This eye joins a balancer's rod to the pin on a robot's arm. The pin's axis is the datum.

The pin is 40 mm thick. A needle bearing of 40 x 50 x 30 mm runs on it, centred on the rod, with a 4 mm wide, 50 mm sealing ring on either side. The rod is 50 mm thick and its end face is 85 mm from the axis. An M33 x 2 stud stands 38 mm out of it, is drawn up to about 100 kN, and must not work loose.

The pull goes from 17.5 to 34 kN at every swing. The arm leaves 46 mm of room round the axis, and sideways from the rod's centre 27 mm on one side and 40 on the other. At its innermost the eye dips into a round well, 88 mm wide, whose mouth is 61 mm from the axis and whose floor is 92 mm.

Shop air with coolant mist. 300 needed yearly.

Bearing, shoulder and seals set the thickness. From the middle I need 15 mm of bearing, a 4 mm shoulder and 4 mm of seal, so the eye is 46 mm thick and leaves 4 mm to the nearer side. The bearing's seat is bored to 49.98 mm from one side, down to the shoulder that centres it on the rod. The second seal has its seat on the other side.

The head is 84 mm wide, with 17 mm of steel beside the bearing: 34,000 / (2 x 17 x 46) = 22 N/mm². Toward the rod it tapers to 54 mm. At the well's mouth its corners then lie 40 mm from the centre, inside the well's 44; at full width they would strike.

The M33 thread is 42 mm deep, and an M8 set screw from the side bears on the stud.

At 300 a year a forging die isn't worth it. I mill the eye from a C45 block, which bears the thread's preload, and paint it.

The part in CadQuery (millimetres):

```python
"""Rod eye."""

import cadquery as cq

SNUG = 0.01  # press fit of the bearing and the seals, on the radius
LEAD_IN = 0.8
ROD_THREAD = 33
ROD_CORE = 31
EYE_L = 85
EYE_W = 46
PIN_D = 40
PIN_BEARING_D = 50
EYE_BEARING_W = 30
PIN_SEAL_W = 4

EYE_OUTLINE = [(-27, -EYE_L), (27, -EYE_L), (42, -20), (42, 42), (-42, 42), (-42, -20)]
EYE_LOCK = (ROD_THREAD / 2, 0, 22 - EYE_L)  # where a set screw bears on the stud

eye = (
    cq.Workplane("XZ")
    .polyline(EYE_OUTLINE)
    .close()
    .extrude(EYE_W / 2, both=True)
)
eye = eye.edges("|Y").filter(lambda e: abs(e.Center().z + 20) < 1).fillet(60)
eye = eye.edges("|Y and >Z").fillet(41)

# the bearing stops on a shoulder, centred on the rod
shoulder_bore = cq.Workplane("XZ").circle((PIN_D + 3) / 2).extrude(EYE_W / 2 + 1, both=True)
bearing_seat = (
    cq.Workplane("XZ", origin=(0, -EYE_BEARING_W / 2, 0))
    .circle(PIN_BEARING_D / 2 - SNUG)
    .extrude(-(EYE_W + EYE_BEARING_W) / 2)
)
seal_seat = (
    cq.Workplane("XZ", origin=(0, PIN_SEAL_W - EYE_W / 2, 0))
    .circle(PIN_BEARING_D / 2 - SNUG)
    .extrude(PIN_SEAL_W)
)
eye = eye.cut(shoulder_bore).cut(bearing_seat).cut(seal_seat)
eye = eye.faces("<Y or >Y").edges(cq.selectors.RadiusNthSelector(0)).chamfer(LEAD_IN)

# M8 set screw, through to the stud
set_screw = (
    cq.Workplane("YZ", origin=(EYE_LOCK[0] + 18, 0, EYE_LOCK[2]))
    .circle(8 / 2)
    .extrude(-20)
)

# rod thread, with the core drilled deeper
rod_thread = cq.Workplane("XY", origin=(0, 0, -EYE_L)).circle(ROD_THREAD / 2).extrude(42)
rod_core = cq.Workplane("XY", origin=(0, 0, -EYE_L)).circle(ROD_CORE / 2).extrude(47)

result = eye.cut(set_screw).cut(rod_thread).cut(rod_core)
```
